- Pivot for the tilting head of a glass lifter, one on each side. It is fixed to the head's cheek and turns in the lift bar's leg.
- Datum: the cheek's outer face. The cheek is 12 mm thick, with a 16.1 mm reamed hole on the tilt axis.
- The leg holds a bronze bush of 25 mm bore that reaches from 2.5 to 22.5 mm outside the datum. A 2 mm shim ring lies between cheek and bush.
- Load: up to 3.9 kN across the pin, with a full flat sheet gripped 40 mm off centre.
- Motion: 90 degrees, slow, many times a day.
- It goes in from outside, after the head is between the legs.
- 300 a year.

Going in from outside calls for a shoulder pin: a journal for the bush, a smaller stud through the cheek, and a nut inside. The journal is 24.96 mm for 0.04 mm of play, and 25 mm long, so the head stays 2.5 mm clear of the bush. The M16 stud is 38 mm long, enough for cheek, washer and lock nut.

The load acts 12.5 mm from the cheek: 3.9 kN x 12.5 mm = 49 N m. At the thread's 13.5 mm root that is about 200 MPa, so I use heat-treated 42CrMo4 with at least 650 MPa yield. The bush sees 3,900 / (25 x 20) = 7.8 MPa.

Journal and stud are turned in one chucking, so that they run true to each other. The journal is then ground, and masked when the rest is zinc-plated. Two flats, 32 mm apart on the 38 mm head, take a spanner while the nut is tightened.

CAD program (CadQuery, mm):

```python
"""Tilt pin."""

import cadquery as cq

TILT_PIN, TILT_PLAY, TILT_STUD, TILT_STUD_LENGTH, TILT_JOURNAL, TILT_HEAD, TILT_HEAD_T, TILT_FLATS = 25, 0.04, 16, 38, 25, 38, 8, 32
TILT_PIN_OUTSIDE = [(TILT_STUD - 3, -TILT_STUD_LENGTH), (TILT_STUD, 1.5 - TILT_STUD_LENGTH), (TILT_STUD, 0),
                    (TILT_PIN - TILT_PLAY - 1, 0), (TILT_PIN - TILT_PLAY, 0.5), (TILT_PIN - TILT_PLAY, TILT_JOURNAL),
                    (TILT_HEAD, TILT_JOURNAL), (TILT_HEAD, TILT_JOURNAL + TILT_HEAD_T - 1), (TILT_HEAD - 2, TILT_JOURNAL + TILT_HEAD_T)]


def turned(outside, inside=None):
    inside = inside or [(0, outside[0][1]), (0, outside[-1][1])]
    return (
        cq.Workplane("XZ")
        .polyline([(d / 2, z) for d, z in outside + inside[::-1]])
        .close()
        .revolve(360, (0, 0, 0), (0, 1, 0))
    )


# spanner flats
flats = (
    cq.Workplane("XY", origin=(0, 0, TILT_JOURNAL))
    .rarray(1, TILT_FLATS + 10, 1, 2)
    .rect(TILT_HEAD, 10)
    .extrude(TILT_HEAD_T)
)

result = turned(TILT_PIN_OUTSIDE).cut(flats)
```
